Each end of our warehouse shuttle needs a removable cover over its steel end frame. It is the face that people see, and it gets scuffed. Take heights from the rail top and widths from the centre line.

The lid's lower edge is at height 242.5. Side panels stand at ±355. The shuttle runs over charging strips that stand 22 high, and the cover must pass clear above them. A nameplate with a sunken field of 414 × 84 mm, its corners cut by 28 × 22, is bonded on from behind, with its middle at height 131. The whole field must show.

Two soft buffers sit at ±312, height 88. Their M6 screws run through the cover into the frame, which takes the knocks. The frame also offers three keyholes at −312, 0 and 312, height 234, and the cover slides up into them. No fixings should show apart from the buffers. 600 a year.

The frame behind it takes the impacts, so this is only a skin: 1.5 mm DC01 sheet, laser-cut flat and powder-coated. At 600 a year a press tool has little to earn, since the laser cuts the outline, the window and both holes in one go.

Mild steel also lets headed studs for the keyholes be welded to the back by capacitor discharge, which leaves the front unmarked. They go on before coating.

The panel is 709.4 mm wide, which leaves 0.3 mm to each side panel for the coats. It runs from height 25 to 241.5, so the seam under the lid is 1 mm.

The window follows the nameplate's field exactly, cut corners included, and the sheet round it is the bonding face. The two 6.6 mm holes pass the buffers' screws. Once these are in, the panel can't slide down out of its keyholes, so they lock it without further fixings.

The part in OpenSCAD (millimetres):

```openscad
// End panel, drawn lying flat: widths run along x from the centre line, heights along y from the rail top.

$fn = 96;

skin = 1.5;
side_x = 355;  // inside of the side panels
bottom_z = 25;
seam_z = 242;
seam = 1;
buffers = [[-312, 88], [312, 88]];
name_l = 414;
name_h = 84;
name_z = 131;
name_corner = [28, 22];
clear_6 = 6.6;
eps = 0.01;


module span(x0, x1, y0, y1, radius) {
    translate([x0 + radius, y0 + radius])
        offset(r = radius)
            square([x1 - x0 - 2 * radius, y1 - y0 - 2 * radius]);
}

module holes(points, d) {
    for (p = points)
        translate(p)
            circle(d = d);
}

module nameplate_outline() {
    dx = name_corner[0];
    dy = name_corner[1];
    x = name_l / 2;
    y = name_h / 2;
    polygon([
        [x, y - dy], [x - dx, y], [dx - x, y], [-x, y - dy],
        [-x, dy - y], [dx - x, -y], [x - dx, -y], [x, dy - y]
    ]);
}


linear_extrude(skin)
    difference() {
        span(-side_x + 0.3, side_x - 0.3, bottom_z, seam_z - seam / 2, 1);
        translate([0, name_z])
            nameplate_outline();
        holes(buffers, clear_6);
    }
```
